- Purpose: leads water from a boiler's safety valve down through the floor of the case, where the installer joins a discharge pipe.
- Datum: the pipe stop in the valve's outlet, which points straight down. The outlet is a compression joint for 15 mm tube and ends 14 mm below the stop.
- The case floor has a rubber grommet with a 15 mm bore, 53 to 58 mm below the stop, on the same axis.
- The case's lower edge is 106 mm below the stop. Nothing may stand past it, or it is bent when the boiler is set down.
- The installer's 15 mm fitting needs 25 mm of clear pipe below the grommet.
- Hot water, perhaps with steam, released at 3 bar; normally dry.
- Yearly number: 100,000.

Everything lies on one vertical axis, so a straight piece of tube does the job. It is 15 × 1 mm copper, which the olive of the valve's joint can grip and which doesn't soften in steam. It is sawn to length and tumbled, because a burr would cut the grommet on the way in.

Only the length is open. The installer's fitting asks for at least 58 + 25 = 83 mm, and the case edge allows 106. I choose 86 mm. That leaves 28 mm of clear pipe under the grommet and keeps the end 20 mm inside the case's lower edge, safe when the boiler stands on a floor.

The 13 mm bore runs through without a step, so nothing holds water back after a release.

The model, in FreeCAD:

```python
"""Relief pipe. Its lower end is at z = 0, and its upper end, at the valve's pipe stop, is at z = 86.

RELIEF_PIPE holds the diameter, the wall, and the heights of the two ends above the case's lower edge.
"""

import FreeCAD as App
import Part
from FreeCAD import Vector

BASE_Z = 51
HIGH_PORT = 76
GALLERY_Z = BASE_Z + HIGH_PORT
RELIEF_PIPE = (15, 1, 20, GALLERY_Z - 21)

d, wall, low, high = RELIEF_PIPE

outer = Part.makeCylinder(d / 2, high - low)
bore = Part.makeCylinder(d / 2 - wall, high - low)

result = outer.cut(bore)
Part.show(result)
```
